Cardboard dust must stay out of the guide chamber in a moving beam, although a fixed head reaches into it from above. I want a band that closes the chamber and is lifted only where the head stands.

Heights are from the beam's top. The beam is 1,240 mm long and its chamber is open 50 mm wide. Magnetic strips, 3 mm wide, lie 28 mm either side of the middle. Each end of the band enters a clamp slot in the beam's end cap, 67 mm wide and 10 deep.

Inside the head the band slides over two bars at height 17, level for 133 mm either side of the head's middle. It then comes down at 30° through two opposite bends of 45 mm radius. The passage is 63 mm wide, with a cover at height 21.5.

The band is held at 12 N and the beam moves at up to 5 m/s, for 4,000 km. Temperature -10 to 60 °C. One per axis, 1,000 a year.

The raised part stays in the head while the beam travels, so the band is bent up, bent back and laid flat again as it runs through. It must therefore be flat when free and never take a set. I use spring steel 301, cut to length from slit band with no forming. Hard rolling gives it its spring and also makes it magnetic enough for the strips to hold it down; annealed stainless would hardly be drawn to them.

Thickness decides its life. At 0.15 mm the bends stress it to 193,000 × 0.15 / (2 × 45.1 × (1 - 0.3²)) = 353 MPa, first one way and then the other; the last factor is there because so wide a band cannot narrow as it bends. At 0.3 mm this would double. The 12 N of tension adds only 12 / (62 × 0.15) = 1.3 MPa. Endurance over 4,000 km still has to be tested.

The width of 62 mm covers the opening by 6 mm on each side, reaches past the magnets and leaves 0.5 mm a side in the head. The free length is about 1,265 mm: the beam, 9 mm into each cap, and 7 mm for the rise.

CAD program (build123d, mm):

```python
"""Cover strip. A flat spring band, drawn as it lies.

x is counted from the head's middle, with the beam's middle at 222.5, and z from the beam's underside, 92 below its top.
"""

import math
from build123d import *

BEAM_X = 222.5
PROFILE_L = 1240
PROFILE_H = 92
CHAMBER_Z = 60
SLIDE_TOP = 117
STRIP_W = 62
STRIP_T = 0.15
STRIP_Z, STRIP_FLAT_X, STRIP_R, STRIP_TURN = 109, 133, 45, 30  # its hump inside the head
STRIP_SIN, STRIP_COS = math.sin(math.radians(STRIP_TURN)), math.cos(math.radians(STRIP_TURN))
STRIP_SLOPE = (STRIP_Z - PROFILE_H - (2 * STRIP_R + STRIP_T) * (1 - STRIP_COS)) / STRIP_SIN  # straight between the bends
STRIP_DOWN_X = STRIP_FLAT_X + (2 * STRIP_R + STRIP_T) * STRIP_SIN + STRIP_SLOPE * STRIP_COS
STRIP_IN_CAP = 9
SIDES = (-1, 1)


def area(u0, u1, v0, v1, mode=Mode.ADD):
    """A rectangle between limits, in the open sketch."""
    with Locations(((u0 + u1) / 2, (v0 + v1) / 2)):
        Rectangle(abs(u1 - u0), abs(v1 - v0), mode=mode)


STRIP_ENDS = [BEAM_X + side * (PROFILE_L / 2 + STRIP_IN_CAP) for side in SIDES]


def under_strip(h, x0, x1, z):
    """The side view from x0 to x1 of all that lies over z and under the line h above the strip's underside."""
    brow = Vector(STRIP_FLAT_X + (STRIP_R + h) * STRIP_SIN, STRIP_Z - STRIP_R + (STRIP_R + h) * STRIP_COS)
    foot = brow + Vector(STRIP_COS, -STRIP_SIN) * STRIP_SLOPE
    with BuildSketch() as side:
        with BuildLine():
            Polyline((STRIP_FLAT_X, STRIP_Z + h), (0, STRIP_Z + h), (0, 0), (PROFILE_L, 0), (PROFILE_L, PROFILE_H + h), (STRIP_DOWN_X, PROFILE_H + h))
            TangentArc((STRIP_DOWN_X, PROFILE_H + h), foot, tangent=(-1, 0))
            Line(foot, brow)
            TangentArc((STRIP_FLAT_X, STRIP_Z + h), brow, tangent=(1, 0))
        make_face()
        mirror(about=Plane.YZ)
        area(x0, x1, z, SLIDE_TOP, Mode.INTERSECT)
    return side.sketch


with BuildPart() as strip:
    with BuildSketch(Plane.XZ):
        add(under_strip(STRIP_T, *STRIP_ENDS, CHAMBER_Z))
        add(under_strip(0, *STRIP_ENDS, CHAMBER_Z), mode=Mode.SUBTRACT)
    extrude(amount=STRIP_W / 2, both=True)

result = strip.part
```
